This part holds a plug-in coupler in a patch panel and lets it go under a finger. Depths count from the coupler's front, heights downward from its underside.

- It joins a polycarbonate body through a window in a 0.2 mm metal shield, 5.1 wide, centred 3.1 to one side, from 2.45 to 8.05 deep.
- Forward stop: the back of a steel sheet, 1.5 deep, that starts level with the underside.
- It passes a notch 5.5 wide and 2.1 high, from 9.5 to 11 deep.
- A steel rail lies 2.95 below, ending 31 deep. Its seat, 11.7 wide about the coupler's middle, runs from 16 to 28.3. An opposite latch uses the seat's other half.
- The coupler may rock by 2 degrees and must stay held.
- Loads: 50 N forward or rearward.
- The coupler ends 32 deep; release is from behind, without a tool.
- V-0 plastic; 576,000 a year.

Polycarbonate V-0 welds ultrasonically to the body, so the joint needs no screw or clip. A low pad on the foot fills the shield's window and meets the body there. The foot's front, 1.1 high, stops on the steel sheet.

From the foot a beam 5 wide slopes away at 6.5 degrees. It is 1.5 thick at its root, which clears the notch by 0.1, and 2.4 at the hook. Drawn free, the lever behind the hook would lie almost 0.8 below the rail's surface. The rail therefore preloads it, and the hook follows a coupler that rocks.

The hook ends at 27.8, half a millimetre ahead of the seat's edge, and sinks 1.1 into it. A rearward pull of 50 N bears on 5 × 1.1 mm, about 9 MPa. It acts below the beam's root and so draws the hook further in.

The lever is 1.1 thick and reaches 39, which leaves 7 mm behind the coupler for a finger, with three ribs for grip. The mould parts along the sloping back, without undercuts.

CAD program (CadQuery, mm):

```python
"""Latch. Its foot is the stop behind the faceplate, and its lever rests on the rail. It is welded to the front housing through the shield,
ultrasonically; the ridge that melts is left off"""

from math import radians, tan
import cadquery as cq

SHEET = 1.5
BODY_L = 32
LATCH_X = 3.1
LATCH_W = 5
LATCH_T = 1.5
LATCH_RISE = 6.5
WELD_Y = 2.5
ROOT_Y = 8
HOOK_Y = 27.8
HOOK_T = 2.4
LEVER_T, LEVER_END, RIBS, RIB = 1.1, 39, 3, 1
FOIL = 0.2
DRAFT = 0.5
SEAM_Y = BODY_L / 2


def housing_bottom(y):
    """A point on the drafted underside of the housing."""
    return y, FOIL + (SEAM_Y - y) * tan(radians(DRAFT))


def latch_back(y, below=0):
    """A point on the latch's sloping back, or so far below it."""
    return y, (ROOT_Y - y) * tan(radians(LATCH_RISE)) - below


latch = (
    cq.Workplane("YZ", origin=(LATCH_X - LATCH_W / 2, 0, 0))
    .polyline([
        (SHEET, 0), (SHEET, -LEVER_T), latch_back(ROOT_Y, LATCH_T), latch_back(HOOK_Y, HOOK_T), latch_back(HOOK_Y, LEVER_T),
        latch_back(LEVER_END, LEVER_T), latch_back(LEVER_END), (ROOT_Y, 0), housing_bottom(ROOT_Y), housing_bottom(WELD_Y), (WELD_Y, 0),
    ])
    .close()
    .extrude(LATCH_W)
    .pushPoints([latch_back(LEVER_END - RIB * (1 + 2 * n), LEVER_T) for n in range(RIBS)])  # finger grip
    .circle(RIB / 2)
    .extrude(LATCH_W)
)

result = latch
```
